- Middle gear of a small closed gearbox that drives one track of a toy robot. It takes the motor's speed and passes it on, slower.
- Datum: its own axis, and the bulkhead face at z = 0. A facing boss stands at z = 8.2.
- It runs on a fixed steel pin, 2.0 mm across.
- Motor gear: acetal, 9 teeth, module 0.5, shift +0.45, axis 12.5 mm away, from z = 5.2 to 8.2. A wall beside it ends at z = 5.0.
- Output gear: acetal, 52 teeth, module 0.5, shift -0.35, axis 15.5 mm away, from z = 0.6 to 4.0. Its hub above that has a radius of 4.25 mm.
- Pressure angle 20 degrees throughout.
- Load: 2.5 N mm from the motor at stall; 9,000 rpm at the motor when free.
- No service or oiling. 60,000 a year.

At module 0.5 the two centre distances give 41 teeth toward the motor and 10 toward the output. Shifts of -0.45 and +0.35 balance the mates. At stall the motor's 2.5 N mm becomes 11.4 N mm here, or 4.6 N on the small teeth. Over 3.4 mm of engaged width, with a form factor of 0.3, that is about 9 MPa.

Wheel and pinion are one moulding, so no press fit can slip. Nylon is chosen because both mates are acetal, and unlike plastics run better dry.

The bore is 2.15 mm, which leaves 0.15 mm on the pin and nearly 1 mm of wall under the pinion's teeth. The gear is 7.8 mm long, with 0.2 mm free at each end. The wheel is 2.4 mm wide, recessed to a 1.4 mm web.

All teeth lie in one mould half, so wheel and pinion stay in line. Three pin gates on the hub's end fill it evenly, and their marks are sunk in dimples.

The part in CadQuery (millimetres):

```python
"""Cluster gear. A wheel and a pinion in one, running on a steel pin. The bulkhead face, the brief's z = 0, lies at z = 17.2 here."""

import math
import cadquery as cq

CLUSTER_PINION = (0.5, 10, 0.35, 3.1, 2.05)
CLUSTER_WHEEL = (0.5, 41, -0.45, 10.5, 9.4)
PRESSURE_ANGLE, BACKLASH = 20, 0.16  # backlash of a pair, in modules
CLUSTER_GATES = (3, 1.85)
DIMPLE_D = 0.9
DIMPLE = 0.1
RUN = 0.2
BULKHEAD_X = (15.6, 17.2)
CLUSTER_WHEEL_X = (22.6, 25.0)
GEAR_PIN_D = 2.0
GEAR_PIN_RUN = 0.15
GEAR_PIN_BOSS_X = 25.4
CLUSTER_X = (BULKHEAD_X[1] + RUN, GEAR_PIN_BOSS_X - RUN)


def turned(points):
    """A solid of revolution about Z through (radius, z) points."""
    return cq.Workplane("XZ").polyline(points).close().revolve(360, (0, 0, 0), (0, 1, 0))


def dimples(gates, z):
    """The gates' dimples, evenly spaced about the axis, to sink into a hub's face."""
    count, radius = gates
    return (
        cq.Workplane("XY", origin=(0, 0, z))
        .polarArray(radius, 180 / count, 360, count)
        .circle(DIMPLE_D / 2)
        .extrude(-DIMPLE)
    )


def teeth(z, module, count, shift, tip, root):
    """An involute gear's outline at height z, one tooth on +X."""
    angle = math.radians(PRESSURE_ANGLE)
    base = module * count / 2 * math.cos(angle)
    involute = lambda a: math.tan(a) - a
    thick = math.pi / 2 + 2 * shift * math.tan(angle) - BACKLASH / 2
    half = lambda r: thick / count + involute(angle) - involute(math.acos(min(base / r, 1)))
    polar = lambda r, a: (r * math.cos(a), r * math.sin(a))
    middle = base + (tip - base) * 0.4
    step = 2 * math.pi / count

    outline = cq.Workplane("XY", origin=(0, 0, z)).moveTo(*polar(root, -half(root)))
    for k in range(count):
        at = lambda r, way: polar(r, k * step + way * half(r))
        if k > 0:
            outline = outline.lineTo(*at(root, -1))
        outline = (
            outline.lineTo(*at(base, -1))
            .threePointArc(at(middle, -1), at(tip, -1))
            .lineTo(*at(tip, 1))
            .threePointArc(at(middle, 1), at(base, 1))
            .lineTo(*at(root, 1))
        )
    return outline.close()


low, high = CLUSTER_WHEEL_X
(start, end), bore = CLUSTER_X, (GEAR_PIN_D + GEAR_PIN_RUN) / 2

wheel = teeth(low, *CLUSTER_WHEEL).extrude(high - low)
recess = cq.Workplane("XY", origin=(0, 0, high)).circle(CLUSTER_WHEEL[4] - 1.3).extrude(-1.0)
pinion = teeth(start, *CLUSTER_PINION).extrude(low - start)
hub = cq.Workplane("XY", origin=(0, 0, low)).circle(2.4).extrude(end - low)
pin_hole = turned([(0, start), (bore + RUN, start), (bore, start + RUN), (bore, end - RUN), (bore + RUN, end), (0, end)])

result = (
    wheel.cut(recess)
    .union(pinion)
    .union(hub)
    .cut(pin_hole)
    .cut(dimples(CLUSTER_GATES, end))
)
```
